This small part links three things in a fuse link's indicator: a compressed spring, the wire that holds it, and the plastic flag that it throws up by 6 mm when the wire melts. Measured from the floor of a cup with a 4.86 mm bore, the spring stands 7.5 mm high, 4.5 mm outside and 3.7 mm inside, and pushes up with 3.1 N; a 0.2 mm wire with a head 0.5 mm across comes up the axis and must hold the part down on that floor. From above, the flag's plug, 4.4 mm long and 2.79 mm across its lands, is pressed in; the temperature can reach 110 °C for long periods, current passes from wire to spring, and 200,000 are needed annually.

At 110 °C a plastic part would creep under a constant 3.1 N, so the force runs through metal: drawn brass, 0.35 mm thick, which also conducts.

The shape is a deep, narrow cup inside the spring. At 3.4 mm outside it has 0.15 mm a side within the coils. Its flange is 4.5 mm, as wide as the spring, and sits 7.5 mm above the floor's underside, so the spring is at its set length when the part bottoms. The overall height is 7.85 mm.

The wire passes a 0.3 mm hole in the floor and its head bears on the inside. The bore is 2.7 mm, which gives the flag's plug 0.09 mm of interference and leaves free space above the wire's head. A depth of more than twice the diameter takes several draws, with annealing between them.

The part in build123d (millimetres):

```python
"""Retainer. It hangs from its flange's top, z = 0; its floor's underside, z = -7.85, rests on the cup's floor."""

from build123d import *

PLATE_T = 2
CUP_T = 0.35
CUP_R = 0.3
WIRE_HOLE, FUNNEL_R, FUNNEL_H = 0.3, 0.9, 0.2  # the hole passes the 0.2 wire and stops its 0.5 head; this part has no funnel
BEAD_OUT, BEAD_W = 0.25, 1.2
SPRING_FITTED = 7.5
RETAINER_D, RETAINER_FLANGE = 3.4, 4.5
RETAINER_H = SPRING_FITTED + CUP_T
d = RETAINER_D
height = RETAINER_H
flange = RETAINER_FLANGE
hole = WIRE_HOLE
beaded = False
funnel = False

wall, floor, rim, behind = (d - CUP_T) / 2, CUP_T / 2 - height, -CUP_T / 2, -CUP_T - PLATE_T
middle = [(hole / 2, floor - FUNNEL_H), (WIRE_HOLE, floor - FUNNEL_H), (FUNNEL_R, floor)] if funnel else [(hole / 2, floor)]
bead = [(wall, behind - BEAD_W), (wall + BEAD_OUT, behind - BEAD_W / 2), (wall, behind)] if beaded else []
with BuildPart() as cup:
    with BuildSketch(Plane.XZ):
        with BuildLine():
            FilletPolyline(*middle, (wall, floor), *bead, (wall, rim), (flange / 2, rim), radius=CUP_R + CUP_T / 2)
        trace(line_width=CUP_T)
    revolve()

result = cup.part
```
